The rear spray bar of a cleaning robot lies in two open notches, one in each of two brackets. Something must close each notch from below and lock the bar, so that its nozzles keep their angle.

- Bar: painted aluminium tube, 18 mm outside.
- Notch: 18.8 mm wide, round at the top, open downward through the bracket's 3 mm foot. Datum: underside of the foot.
- The bar's lowest line is 0.5 mm above the datum when it lies in the top of the notch.
- Threads in the foot: two M4, 35 mm apart, one on each side of the notch.
- The bar must be pressed up into the notch with up to 500 N, and must turn freely when released.
- Spray from below; adjusted by hex key.
- 600 a year.

Closing the notch and clamping the bar are two jobs, and I keep them apart: a flat strap is screwed firmly to the foot, and a set screw in its middle presses the bar up. The angle can then be changed without taking the strap off.

The strap is laser cut from 5052 plate, 49 x 14 mm with round ends, and has two 4.5 mm holes. It is tumbled and powder coated, with the thread masked.

Its thickness follows from the clamp. A force of 500 N in the middle of 35 mm gives 4,375 N mm. Beside the M4 hole 10 mm of width remain, so a 5 mm plate sees 105 MPa. At 3 mm it would be 292 MPa, and the strap would bend for good. The 5 mm also give the set screw about six turns of thread.

The part in build123d (millimetres):

```python
"""Bar keeper. z = 0 is the face against the underside of the foot, and z points down."""

from build123d import *

X, Y, Z = Vector(1, 0, 0), Vector(0, 1, 0), Vector(0, 0, 1)
CLEAR = {3: 3.4, 4: 4.5, 5: 5.5, 6: 6.6, 8: 9}
PLATE = 5
KEEPER_SPAN = 35


def at(x, y, z, up=Z, right=None):
    """A place whose own z points along up."""
    up = Vector(up)
    return Location(Plane((x, y, z), x_dir=right or (X if abs(up.X) < 1e-6 else Y), z_dir=up))


def holes(diameter, axis, *centres, length=16):
    with Locations(*[at(*c, up=axis) for c in centres]):
        Cylinder(diameter / 2, length, mode=Mode.SUBTRACT)


with BuildPart() as keeper:
    with BuildSketch():
        SlotCenterToCenter(KEEPER_SPAN, 14)
        with GridLocations(KEEPER_SPAN, 0, 2, 1):
            Circle(CLEAR[4] / 2, mode=Mode.SUBTRACT)
    extrude(amount=PLATE)
    holes(4, Z, (0, 0, 0))  # a set screw clamps the bar at its angle

result = keeper.part
```
